Sleeve that separates oil from nitrogen round the piston's stem in a hydraulic hammer. Heights are from its lower seat.
- Stem 74.92 mm, with a 3 mm radius at its root, moving 68 mm at up to 9 m/s.
- It sits in a 110 mm recess: the cylinder up to 90, the back head from there to 108. The two blocks must clamp face to face.
- Oil below at up to 180 bar, nitrogen above at 16 bar when charged.
- A drain to the return, at no more than 15 bar, opens in the cylinder's wall at 70.
- Two U-cups, 75 x 90 x 10, one against oil and one against gas; three O-rings with 3 mm cord outside.
- 40 a year.

A U-cup wouldn't last against 180 bar at 9 m/s, so the oil is led off first. Below the seals a close bore takes most of the pressure. A groove at 28 mm then collects what passes, and two 4 mm holes lead it to a 106 mm waist outside. The waist runs from 22 to 76 and so meets the drain at 70. Both cups, above the groove, see only return pressure on the oil side.

Outside, one O-ring at 14 mm holds back the working oil. The other two, at 82 and 97, lie either side of the joint between the blocks.

Phosphor bronze runs well against the hard stem. It is turned from cast tube, with bore, seat and grooves in one chucking so that they are concentric. The length is 107.9 mm, which leaves 0.1 of play, and a 3 mm bevel at the foot clears the stem's root.

The part in build123d (millimetres):

```python
"""Seal holder. Oil that passes its land is led off to the waist outside, before it reaches the oil cup and the gas cup."""

from build123d import *

LEAD_IN = 1
RUN = 0.08
CYLINDER_L = 420
SLEEVE_D = 110
STEM_D = 75
PISTON_R = 3
LAND_TO = 330
HOLDER_SPIGOT = 18
HOLDER_PLAY = 0.1
DRAIN_D, DRAIN_DEPTH, BLEED_D = 6, 5, 4  # the drain groove's width and depth, and the holes that lead from it to the waist
SEAL_GROOVE = 11
SEAL_DEPTH = 7.5
HOLDER_DRAIN_Z = 28
TOP_SEALS = (37, 70)
HOLDER_RINGS = (14, 82, 97)
HOLDER_WAIST = (106, 22, 76)
CORD_GROOVE = 4
CORD_DEPTH = 2.4
LOW = (Align.CENTER, Align.CENTER, Align.MIN)
HIGH = (Align.CENTER, Align.CENTER, Align.MAX)


def turned(*steps):
    """The half section of a round piece, from corners (diameter, z); a third number is the corner's radius."""
    with BuildSketch(Plane.XZ) as shape:
        with BuildLine():
            Polyline(*[(d / 2, z) for d, z, *_ in steps], close=True)
        make_face()
        for d, z, r in (step for step in steps if len(step) == 3):
            fillet(shape.vertices().sort_by_distance((d / 2, z))[0], r)
    return shape.sketch


def facing(at, out):
    """A place on a face that looks along out."""
    return Plane(origin=at, z_dir=out).location


def drilled(places, d, depth):
    with Locations(*places):
        Cylinder(d / 2, depth, align=HIGH, mode=Mode.SUBTRACT)


HOLDER_L = CYLINDER_L - LAND_TO + HOLDER_SPIGOT - HOLDER_PLAY


def ring_groove(inner, outer, low, high):
    revolve(turned((inner, low), (outer, low), (outer, high), (inner, high)), mode=Mode.SUBTRACT)


HOLDER_BLEEDS = [facing((side * HOLDER_WAIST[0] / 2, 0, HOLDER_DRAIN_Z), (side, 0, 0)) for side in (-1, 1)]

waist, waist_from, waist_to = HOLDER_WAIST
with BuildPart() as holder:
    Cylinder(SLEEVE_D / 2 - RUN / 2, HOLDER_L, align=LOW)
    Hole(STEM_D / 2)
    chamfer(holder.edges().filter_by(GeomType.CIRCLE), LEAD_IN)
    Cone(STEM_D / 2 + PISTON_R, STEM_D / 2, PISTON_R, align=LOW, mode=Mode.SUBTRACT)
    with Locations(*[(0, 0, z) for z in TOP_SEALS]):
        Cylinder(STEM_D / 2 + SEAL_DEPTH, SEAL_GROOVE, align=LOW, mode=Mode.SUBTRACT)
    with Locations((0, 0, HOLDER_DRAIN_Z)):
        Cylinder(STEM_D / 2 + DRAIN_DEPTH, DRAIN_D, mode=Mode.SUBTRACT)
    for z in HOLDER_RINGS:
        ring_groove(SLEEVE_D - 2 * CORD_DEPTH, SLEEVE_D, z - CORD_GROOVE / 2, z + CORD_GROOVE / 2)
    ring_groove(waist, SLEEVE_D, waist_from, waist_to)
    drilled(HOLDER_BLEEDS, BLEED_D, (waist - STEM_D) / 2)

result = holder.part
```
